This piece joins the bending joint (J5) of a welding robot's wrist to its turning tool flange (J6), and holds the oil round their bevel gears. Datum: the point where the two axes cross at right angles.

- J5 hub: face 37 mm to the right, 100 mm across, with a spigot 80.96 x 1.5 mm. Its gear is 80 mm across and reaches to 27.5 mm from the J6 axis.
- J6 bearing unit: face 58 mm forward, 96 mm across, with a 69.96 mm pilot, 4 mm long. Its gear is 68 mm across and reaches back to 32.8 mm.
- The flange's 48 mm tail runs in a 48 x 55 x 4 seal behind that gear.
- A 28 mm torch cable enters from behind along J6 and swings with J5, ±140°.
- Peak torque: J5 75 N m, J6 50 N m.
- Level with the housing, the forearm comes within 90 mm of the J5 axis. Beside it, the forearm's bearing retainer round the hub is 99 mm across and starts 42.5 mm to the right, and its neck starts 53 mm to the right.
- A spatter guard is screwed on round the cable's entry.
- A seam sensor can be screwed to the front face beside the J6 unit, with four M4: 44 mm to the right and 37 mm up and down, and 33 mm to the right and 43 mm up and down. Short screws keep the threads clean until then.
- 2,000 a year.

Two bores at right angles make up the inside, and both are short and open. So it is sand-cast solid in A356, without a core, and bored from two sides. It is light, which matters at the end of an arm.

From the front, a 70 mm bore goes 27.5 mm deep; the seal's seat and a 49 mm hole for the cable follow. From the side, an 81 mm room 7.5 mm deep takes the hub's spigot and gear. A ring groove 3 mm deeper clears the gear's teeth and leaves a 6 mm wall.

The J6 unit has nine M4 threads on an 86 mm circle; the hub's side takes the tenth place. Six M4 join the hub, on the rear part of a 92 mm circle, since the front is bored away. Their friction holds 6 x 4.7 kN x 0.15 x 0.046 m = 195 N m, against 75.

Two ribs at the back guide the cable, and six M3 threads take the guard. Four M4 threads in the front face take the sensor. The outermost corner is √(58² + 49.5²) = 76 mm from the J5 axis. The lip in front of the hub ends 51 mm to the right, 2 mm short of the forearm's neck, and is bored to a radius of 51 mm, which clears the retainer by 1.5 mm.

The model, in CadQuery:

```python
"""Wrist housing. The origin is where the two axes cross; x is left, -y is forward and z is up."""

import math
import cadquery as cq

DRAFT = math.tan(math.radians(1))
LEAD_IN = 0.5
DRILL_POINT = 140
PITCH = {3: 0.5, 4: 0.7, 5: 0.8, 6: 1, 8: 1.25, 10: 1.5, 16: 2}
TAP_DRILL = {3: 2.5, 4: 3.3, 5: 4.2, 6: 5, 8: 6.8, 10: 8.5}
CLEARANCE = {3: 3.4, 4: 4.5, 5: 5.5, 6: 6.6, 8: 9, 10: 11, 16: 18}


def polar(radius, angle):
    return radius * math.cos(math.radians(angle)), radius * math.sin(math.radians(angle))


def tapped(face, points, size, length, grip):
    """Blind tapped holes for screws of a length and grip, drilled against the normal of a workplane."""
    depth = math.ceil(length - grip + 1.5 * PITCH[size])
    drilled = depth + 2 * PITCH[size]
    r = TAP_DRILL[size] / 2
    tip = r / math.tan(math.radians(DRILL_POINT / 2))
    hole = (
        cq.Workplane("XZ")
        .polyline([(0, 0), (size / 2, 0), (size / 2, -depth), (r, -depth), (r, -drilled), (0, -drilled - tip)])
        .close()
        .revolve(360, (0, 0, 0), (0, 1, 0))
        .val()
    )
    return face.pushPoints(points).eachpoint(lambda loc: hole.moved(loc), True)


TAIL_SEAL = (48, 55, 4)
STOCK = 3
NOSE_THICKNESS = 2.66
HUB_FACE, DISC_FACE, DISC_RADIUS, HOUSING_PARTING = -37, -20.5, 50, -30
BLOCK_BACK, BLOCK_STEP, BLOCK_FACE, BLOCK_HALF, BLOCK_LIP = -19.5, -42, -58, 49, -51
BLOCK_COLLAR = [(BLOCK_LIP, 43), (HOUSING_PARTING, BLOCK_HALF + 0.5), (24, BLOCK_HALF + 0.5), (BLOCK_HALF, 26)]  # x, half height
BLOCK_NECK = [(HUB_FACE - 1, 38), (HOUSING_PARTING, 41), (20, 41), (BLOCK_HALF - 2, 19)]
BEVEL_ROOM, J6_SPIGOT, TAIL_SEAT = 81, 70, -30.5
HOUSING_SCREWS = [polar(92 / 2, a) for a in (-110, -66, -22, 22, 66, 110)]
J6_SCREWS = [polar(86 / 2, 36 * k) for k in range(-4, 5)]
LIP_SCREWS = [(x, side * z) for side in (1, -1) for x, z in ((-44, 37), (-33, 43))]
SPATTER_LEVEL = BLOCK_BACK - STOCK
SPATTER_SCREWS = [(7.5 * k - 3.5, side * 37) for side in (1, -1) for k in range(3)]


def section(x, half, back, front):
    """A rounded rectangle across x, drawn in by the draft from the parting."""
    inset = abs(x - HOUSING_PARTING) * DRAFT
    r = 3.5 - inset
    back, front, half = back - inset, front + inset, half - inset
    return (
        cq.Workplane("YZ", origin=(x, 0, 0))
        .moveTo(back, r - half)
        .lineTo(back, half - r)
        .tangentArcPoint((-r, r))
        .lineTo(front + r, half)
        .tangentArcPoint((-r, -r))
        .lineTo(front, r - half)
        .tangentArcPoint((r, -r))
        .lineTo(back - r, -half)
        .tangentArcPoint((r, r))
        .close()
        .val()
    )


def block(back, front, rows):
    return cq.Workplane(obj=cq.Solid.makeLoft([section(x, half, back, front) for x, half in rows], True))


r = DISC_RADIUS
body = (
    cq.Workplane("XY")
    .polyline([
        (HUB_FACE - 2, 0), (HUB_FACE - 2, r - 0.2), (HOUSING_PARTING, r),
        (DISC_FACE - 2, r - 0.2), (DISC_FACE, r - 2), (DISC_FACE, 0),
    ])
    .close()
    .revolve(360, (0, 0, 0), (1, 0, 0))
    .union(block(BLOCK_STEP, BLOCK_FACE - 3.5, BLOCK_COLLAR))
    .union(block(BLOCK_BACK, BLOCK_STEP - 5, BLOCK_NECK))
)
for side in (1, -1):  # ribs that guide the torch cable
    low = BLOCK_BACK - 4
    rib = (
        cq.Workplane("YZ", origin=(DISC_FACE - 1, (low + 24) / 2, side * 31))
        .slot2D(24 - low + 10, 10)
        .workplane(offset=-10 - (DISC_FACE - 1))
        .center((-12 - 24) / 2, 0)
        .slot2D(-12 - low + 6, 6)
        .loft(ruled=True)
    )
    body = body.union(rib)

# hub face
hub_plane = cq.Workplane("YZ", origin=(HUB_FACE, 0, 0))
body = body.cut(hub_plane.circle(DISC_RADIUS + 1).extrude(-(HUB_FACE - BLOCK_LIP + 1)))

# bevel gear room, with room for the bevel's teeth
r, floor = BEVEL_ROOM / 2, HUB_FACE + 7.5
bevel_room = (
    cq.Workplane("XY")
    .polyline([
        (HUB_FACE, 0), (HUB_FACE, r + LEAD_IN), (HUB_FACE + LEAD_IN, r), (floor, r),
        (floor, r - 1), (floor + 3, r - 1), (floor + 3, 30.5), (floor, 30.5), (floor, 0),
    ])
    .close()
    .revolve(360, (0, 0, 0), (1, 0, 0))
)
body = body.cut(bevel_room)

# J6 face
body = body.cut(cq.Workplane("XY").box(120, 4, 110, centered=(True, False, True)).translate((0, BLOCK_FACE - 4, 0)))

# J6 spigot, tail seal and cable bore
spigot, seal, bore = J6_SPIGOT / 2, TAIL_SEAL[1] / 2, (TAIL_SEAL[0] + 1) / 2
j6_bore = (
    cq.Workplane("XY")
    .polyline([
        (0, BLOCK_FACE), (spigot + LEAD_IN, BLOCK_FACE), (spigot, BLOCK_FACE + LEAD_IN), (spigot, TAIL_SEAT),
        (seal + LEAD_IN, TAIL_SEAT), (seal, TAIL_SEAT + LEAD_IN), (seal, TAIL_SEAT + TAIL_SEAL[2]),
        (bore, TAIL_SEAT + TAIL_SEAL[2]), (bore, BLOCK_BACK + 0.5), (0, BLOCK_BACK + 0.5),
    ])
    .close()
    .revolve(360, (0, 0, 0), (0, 1, 0))
)
body = body.cut(j6_bore)

# J6 housing screws and lip screws
j6_plane = cq.Workplane("XZ", origin=(0, BLOCK_FACE, 0))
body = body.cut(tapped(j6_plane, J6_SCREWS, 4, 14, 6))
body = body.cut(tapped(j6_plane, LIP_SCREWS, 4, 6, 0))

# J5 zero: a V-groove that lines up with its fellow on the next link when the axis is at zero
length, depth = 4, 0.8
wide = 2 * depth
groove = (
    cq.Workplane("YZ", origin=(BLOCK_LIP - 1, BLOCK_FACE, 0))
    .polyline([(depth, 0), (-depth, wide), (-depth, -wide)])
    .close()
    .extrude(length)
)
groove_end = (
    cq.Workplane("YZ", origin=(BLOCK_LIP - 1 + length, BLOCK_FACE, 0))
    .polyline([(depth, 0), (-depth, wide), (-depth, 0)])
    .close()
    .revolve(180, (0, 0, 0), (1, 0, 0))
)
body = body.cut(groove.union(groove_end))

# guard seat and spatter guard screws
guard_seat = cq.Workplane("XY").box(68.5, STOCK, 108, centered=(False, False, True)).translate((-8.5, SPATTER_LEVEL, 0))
guard_plane = cq.Workplane(cq.Plane(origin=(0, SPATTER_LEVEL, 0), xDir=(1, 0, 0), normal=(0, 1, 0)))
body = body.cut(guard_seat)
body = body.cut(tapped(guard_plane, SPATTER_SCREWS, 3, 8, NOSE_THICKNESS))

# wrist housing screws
heads = cq.Workplane("YZ", origin=(HUB_FACE + 13.5, 0, 0)).pushPoints(HOUSING_SCREWS).circle(9.5 / 2).extrude(4)
shanks = hub_plane.pushPoints(HOUSING_SCREWS).circle(CLEARANCE[4] / 2)
shanks = shanks.extrude(DISC_FACE - HUB_FACE, combine=False)
body = body.cut(heads).cut(shanks)

result = body
```
